- Drives the two wheels of a toy robot's foot, and an eccentric that rocks its leg.
- Along the axle, from the gear case's middle: a gear turns freely from 3.1 to 5.1 mm. A clutch must seat at 5.1 and an eccentric at −6.
- A coil spring, 2.7 mm inside, lies between −6 and the gear.
- One wheel's bore runs from 9.25 to 17.6 mm; the other's starts at −13 and needs 4.6 mm of grip.
- Clutch and eccentric have 5 mm hubs that run in the case, centred about 8 mm out on each side. All bores follow this part.
- Torque up to 75 mN·m. The robot's weight, 5 N, may land on one wheel, centred 15.3 mm out. If the leg jams at mid-stroke, its rod loads the eccentric with 42 N, 10.7 mm out.
- Clutch, eccentric and wheels must turn with the axle.
- 400,000 a year.

Two fixed seats ask for two steps. The middle is 2.5 mm thick from −6 to 5.1, which leaves the spring 0.1 mm all round, and both ends are 2.0 mm. Clutch and eccentric are pressed home against the steps, so nobody has to gauge their places.

The thin end is the weak section. With 5 N on the wheel and 42 N on the eccentric, the moment at the bearing is 5 × (15.3 − 8) + 42 × (10.7 − 8) = 150 N·mm. Divided by π × 2³/32 = 0.785 mm³, that is 191 MPa. The full 75 mN·m adds a shear of 48 MPa. Steel carries both; a plastic axle this thin would not.

At 400,000 a year, turning would waste time and metal. The blank is cut from wire, and a blow draws each end down to its step. The ends are then knurled to grip the pressed parts. The axle is 35.9 mm long, and a 0.4 mm lead at each end starts the presses.

The wheel that starts at −13 sets where its end of the axle lies. The axle's lead takes 0.4 mm and the lead in the wheel's own bore 0.3 mm, so an end at −17.6 would leave 4.6 − 0.4 − 0.3 = 3.9 mm of grip, 0.7 mm short. This end therefore reaches −18.3, and grips the full 4.6 mm from −13.3 to −17.9. The wheel's bore runs on to −21.35, so there is room.

CAD program (build123d, mm):

```python
"""Axle."""

from build123d import *

WHEEL_W = 4.6
WHEEL_AT = 13
AXLE_D = 2.5
AXLE_END_D = 2
AXLE_LEAD = 0.4
WHEEL_LEAD = 0.3  # in the wheel's own bore
GEAR_W = 1.8
GEAR_PLANES = (-1.5, 0.6, 3.1)
CLUTCH_SPRING_SEAT = -6


def turned(profile, axis=Axis.Y):
    """A body of revolution about X, Y or Z through (radius, distance along the axis)."""
    body = Solid.revolve(Face(Wire.make_polygon([(r, 0, h) for r, h in profile])), 360, Axis.Z)
    return {0: Rot(0, 90, 0), 1: Rot(-90, 0, 0) * Rot(0, 0, 90), 2: Rot()}[tuple(axis.direction).index(1)] * body


CLUTCH_AT = GEAR_PLANES[2] + GEAR_W + 0.2


def axle_profile():
    end, r, thin = WHEEL_AT + WHEEL_W, AXLE_D / 2, AXLE_END_D / 2
    side = lambda s, end, step: [(0, s * end), (thin - AXLE_LEAD, s * end), (thin, s * (end - AXLE_LEAD)), (thin, step), (r, step)]
    far_end = end + AXLE_LEAD + WHEEL_LEAD  # so that the wheel at -13 is gripped over its full WHEEL_W
    return side(-1, far_end, CLUTCH_SPRING_SEAT) + side(1, end, CLUTCH_AT)[::-1]


with BuildPart() as axle:
    add(turned(axle_profile(), Axis.Z))

result = axle.part
```
